The last gear on each axis of a camera head meshes with a 17-tooth brass pinion of module 1.5, 20° and 12 mm face width, 50.25 mm away on one axis; on the other a 13-tooth steel idler drives it. It sits on a 60 mm flange of non-magnetic 303 stainless steel with a 37.96 mm spigot, four M4 threads on a 52 mm circle, and a 4 mm dowel standing out 6 mm at 26 mm radius, 45° from the nearest threads. Torque is 5.5 N m, 10 at peak and 11.5 when the drive slips. A reed switch faces its back at 33 mm radius, at mid-travel 30° anticlockwise from the dowel as seen from the front, and must close half a turn from mid-travel. The gears run open and unlubricated outdoors. We need 120 a year.

Centre distance and module settle the tooth count: 2 x 50.25 / 1.5 - 17 = 50. Running dry suggests plastic against the metal pinion, so I hob the wheel from acetal rod. Over 12 mm of face the teeth carry 147 / (12 x 1.5 x 0.41) = 20 MPa at 5.5 N m, and 42 MPa at slip.

Acetal grows more with heat than steel. The teeth are cut 0.08 mm thin for backlash, and the dowel hole is a radial slot 4.8 mm long. It fits the dowel across, where torque acts, and leaves it free outward. At slip the dowel presses with 442 N on 4 x 6 mm, or 18 MPa, even without help from the screws.

The four screw heads sit in 9.5 mm pockets, with 5.2 mm of plastic beneath. A 5.9 mm pocket in the back grips a 6 mm magnet opposite the switch's mid-travel position. At 29.5 mm radius the flange overlaps it and keeps it in.

CAD program (CadQuery, mm):

```python
"""Wheel."""

import math
import cadquery as cq

CLEAR = {3: 3.4, 4: 4.5, 5: 5.5, 6: 6.6, 8: 9.0, 10: 11.0}
DOWEL_D = 4
DOWEL_SLIP = DOWEL_D + 0.02
MODULE = 1.5
WHEEL_TEETH, PINION_TEETH, IDLER_TEETH = 50, 17, 13
SHIFT = {WHEEL_TEETH: 0, PINION_TEETH: 0, IDLER_TEETH: 0.3}  # keeps the small idler free of undercut
BACKLASH = {WHEEL_TEETH: 0.08, PINION_TEETH: 0.04, IDLER_TEETH: 0.04}  # a hot wheel takes 0.07; each mesh is adjusted at assembly
MESH_R = {teeth: MODULE * (teeth / 2 + shift) for teeth, shift in SHIFT.items()}
WHEEL_W = 12
WHEEL_BORE = 38
WHEEL_PCD, WHEEL_POCKET_D, WHEEL_POCKET = 52, 9.5, 6.8
WHEEL_SLOT_L = 4.8  # fits the dowel across and lets the wheel grow with heat
MAGNET_SEAT = 5.9
MAGNET_H = 3
MAGNET_R = 29.5
SWITCH_ANGLE = 30


def polar(radius, degrees):
    return radius * math.cos(math.radians(degrees)), radius * math.sin(math.radians(degrees))


def gear_outline(teeth):
    """Involute spur gear, 20 degrees, with a tooth on +x."""
    pressure = math.radians(20)
    pitch = MODULE * teeth / 2
    base, tip, root = pitch * math.cos(pressure), MESH_R[teeth] + MODULE, MESH_R[teeth] - 1.25 * MODULE
    involute = lambda angle: math.tan(angle) - angle
    at_pitch = (MODULE * (math.pi / 2 + 2 * SHIFT[teeth] * math.tan(pressure)) - BACKLASH[teeth]) / (2 * pitch) + involute(pressure)
    half = lambda radius: math.degrees(at_pitch - involute(math.acos(min(1, base / radius))))
    foot = max(base, root + 0.25 * MODULE)
    flank = [(radius, half(radius)) for radius in (foot, MESH_R[teeth], tip)]
    heel, step = half(foot) + math.degrees(0.2 * MODULE / root), 360 / teeth
    outline = cq.Workplane("XY").moveTo(*polar(root, -heel))
    for middle in (k * step for k in range(teeth)):
        rise = [polar(radius, middle - angle) for radius, angle in flank]
        fall = [polar(radius, middle + angle) for radius, angle in reversed(flank)]
        outline = (
            outline.lineTo(*rise[0])
            .threePointArc(rise[1], rise[2])
            .lineTo(*fall[0])
            .threePointArc(fall[1], fall[2])
            .lineTo(*polar(root, middle + heel))
            .lineTo(*polar(root, middle + step - heel))
        )
    return outline.close()


WHEEL_SCREWS = [polar(WHEEL_PCD / 2, a) for a in (45, 135, 225, 315)]
WHEEL_DOWEL = (WHEEL_PCD / 2, 0)
MAGNET_AT = polar(MAGNET_R, SWITCH_ANGLE + 180)

bore = cq.Workplane("XY").circle(WHEEL_BORE / 2).extrude(WHEEL_W)
magnet_seat = cq.Workplane("XY").pushPoints([MAGNET_AT]).circle(MAGNET_SEAT / 2).extrude(MAGNET_H + 0.1)

wheel = (
    gear_outline(WHEEL_TEETH)
    .extrude(WHEEL_W)
    .cut(bore)
    .edges("%CIRCLE")
    .filter(lambda e: abs(e.radius() - WHEEL_BORE / 2) < 0.01)
    .chamfer(0.5)
    .faces(">Z")
    .workplane(origin=(0, 0, 0))
    .pushPoints(WHEEL_SCREWS)
    .cboreHole(CLEAR[4], WHEEL_POCKET_D, WHEEL_POCKET)
    .pushPoints([WHEEL_DOWEL])
    .slot2D(WHEEL_SLOT_L, DOWEL_SLIP)
    .cutThruAll()
    .cut(magnet_seat)
)

result = wheel
```
